The folding wing of a spray boom turns about an upright pin. Its inner end needs a root that holds the bearings, a detent and a stop.

From the pin's axis, along the wing:
- At 0: two plastic bushes, 24 mm outside, pressed in from above and below, each with a 2 mm flange of 28 mm. The pin leaves 34.3 mm between its lower plate and upper washer.
- At 44 mm: a ball plunger, M16 x 1.5, acting downward on the plate.
- At 60 mm: an 8 mm dowel, pressed in and projecting below, which meets a fixed stop.
- From 72 mm: the wing, stainless square tube, 30 mm outside, 1.5 mm wall, to be joined end to end.

The wing ends at 868 mm. A pull of 50 N there against the stop puts about 720 N on the dowel. It is wet with pesticide in use; 120 are needed a year.

Bushes, ball and dowel only work together if their spacing is right, so all three holes belong in one solid piece and are machined in one set-up.

The pin leaves 34.3 mm; two flanges take 4, so a 30 mm block turns with 0.3 mm of end float. That is also the wing's size, so 30 mm square bar of 304 needs no facing on its sides and meets the tube flush for welding.

The block runs from 18 mm behind the axis to 72 mm in front. Round the 24 mm bore that leaves 3 mm at the sides and 6 mm at the back, enough for plastic bushes. The plunger's thread goes right through, so the ball can be set from above. The dowel's hole is 7.97 mm for a press fit. It keeps 4 mm of steel toward the plunger and 8 mm toward the weld.

The model, in FreeCAD:

```python
"""Hinge block."""

import FreeCAD as App
import Part
from FreeCAD import Vector

WING = 30
PLUNGER_D = 16
BUSH_D = 24
BLOCK_X = (-18, 72)
DETENT_R = 44
DOWEL_R = 60
DOWEL_HOLE = 7.97


def bore(x, d):
    """An upright cylinder through the block, to be cut from it."""
    return Part.makeCylinder(d / 2, WING, Vector(x, 0, 0))


root = Part.makeBox(BLOCK_X[1] - BLOCK_X[0], WING, WING, Vector(BLOCK_X[0], -WING / 2, 0))
root = root.cut([bore(0, BUSH_D), bore(DETENT_R, PLUNGER_D), bore(DOWEL_R, DOWEL_HOLE)])

result = root
Part.show(result)
```
